This small post carries the rest in which a tonearm is parked.

It stands in a boss on the arm's deck, which has a 4 mm bore right through its 6.5 mm height. Measured from the boss's top face, the rest's flat underside must be at 6.5 mm and the arm's axis is at 15.5 mm. The rest has a round peg below it, 4 mm across and 4 mm long, on the same axis as the bore. It is turned to face the arm when it is glued, so the post needs no angular position.

An owner may push the parked arm sideways with 10 N at the headshell, 248 mm from the arm's pivot. The rest holds the arm 52 mm from that pivot. The post is in plain view beside black parts, in a living room. Please allow for 3,000 a year.

Round, coaxial and without an angular position, this is a turned part. Aluminium 6061 bar machines quickly and takes a black anodised finish to match its neighbours.

A 3.96 mm stem goes 6 mm down into the bore, with room for glue, and a chamfer at its end. Above it a 6 mm body, 6.5 mm high, sits on the boss with its shoulder, which sets the height without a gauge. In its top a socket of 4.1 mm, 4.5 mm deep, takes the peg with 0.5 mm left below for glue, so the rest seats on the rim. That leaves a wall of 0.95 mm and 2 mm of solid metal under the socket.

The weakest section is the stem at the shoulder. The arm is a lever about its pivot, so a push of 10 N at the headshell loads the rest with 10 × 248 / 52 = 48 N. At 15.5 mm that gives 744 N mm, and 744 / 6.1 mm³ = 122 MPa, under half of the 276 MPa at which 6061-T6 yields.

CAD program (CadQuery, mm):

```python
"""Rest post."""

import cadquery as cq

HEIGHT = 69
FOOT_H = 20
TOP = FOOT_H + HEIGHT
ARM_Z = 126.5
WELL_DEPTH = 11.5
SLIP_T = 1
BASE_Z = TOP - WELL_DEPTH + SLIP_T
BASE_T = 5.5
CARRIER_H = 17.5
DECK_Z = BASE_Z + BASE_T + CARRIER_H
REST_BOSS = 9.5
REST_DROP = 9


def turned(*points):
    """A solid of revolution about z from (radius, height) points."""
    return cq.Workplane("XZ").polyline(points).close().revolve(360, (0, 0, 0), (0, 1, 0))


h = ARM_Z - REST_DROP - DECK_Z - REST_BOSS

result = turned((0, -6), (1.7, -6), (1.98, -5.6), (1.98, 0), (3, 0), (3, h), (2.05, h), (2.05, h - 4.5), (0, h - 4.5))
```
